An end guard stops a raised spool from sliding out of its tongs. Its web is a hanging plate, 230 mm wide and 10 mm thick, and this part stiffens it along each edge. Measured on the web's back from its top end, the plate is straight for 1,094 mm, then its lip leans 15° toward the back and ends 1,175 mm down and 22 mm out. The guard is held by a block between the two stiffeners, from 25 to 285 mm down. A spool pushes the lip outward with 11 kN, 1,167 mm down. It works in a mill hall. With two stiffeners a guard and two guards a machine, twelve are needed a year.

The push acts 882 mm below the block, so the guard must carry 11 × 0.882 = 9.7 kNm there. The web alone has a section modulus of 3.8 cm³ and would see about 2,500 MPa. Depth is what it lacks.

Two flanges, 12 mm thick and standing 90 mm off the web, make it a channel with 60 cm³ at the flanges' edges. The stress falls to 161 MPa, which suits S355.

The front edge follows the web and its bent lip, so one weld runs from the block to the tip and supports the lip as well. At the top the depth starts at 50 mm and reaches 90 at 70 mm down; at the bottom it narrows again over the last 70 mm. Corners are rounded.

The bent edge costs nothing extra when the piece is cut from plate, whereas a rolled bar would need heating or a joint at the knee.

CAD program (CadQuery, mm):

```python
"""Guard flange. x runs backward from the web's front face, so the web's back is at x = 10; y runs down from its top end."""

import math
import cadquery as cq

GUARD_LONG = 1095
GUARD_DEEP = 100
GUARD_THICK, GUARD_FLANGE, GUARD_BEND, GUARD_LIP, GUARD_FLARE = 10, 12, 25, 85, 15


def polar(radius, angle):
    return cq.Vector(radius * math.cos(math.radians(angle)), radius * math.sin(math.radians(angle)))


GUARD_KNEE = cq.Vector(GUARD_THICK, GUARD_LONG - GUARD_THICK * math.tan(math.radians(GUARD_FLARE / 2)))
GUARD_TIP = cq.Vector(0, GUARD_LONG) + polar(GUARD_LIP, 90 - GUARD_FLARE)
GUARD_HEEL = GUARD_TIP + polar(GUARD_THICK, -GUARD_FLARE)
# A corner is (x, y, fillet radius)
section = [
    (GUARD_THICK, 0, 0),
    (60, 0, 15),
    (GUARD_DEEP, 70, 30),
    (GUARD_DEEP, GUARD_HEEL.y - 70, 30),
    (70, GUARD_HEEL.y, 10),
    (GUARD_HEEL.x, GUARD_HEEL.y, 0),
    (GUARD_KNEE.x, GUARD_KNEE.y, GUARD_BEND),
]
long = GUARD_FLANGE

part = cq.Workplane("XY").polyline([(x, y) for x, y, _ in section]).close().extrude(long)
for x, y, radius in section:
    if radius:
        part = part.edges(cq.selectors.NearestToPointSelector((x, y, long / 2))).fillet(radius)

result = part
```
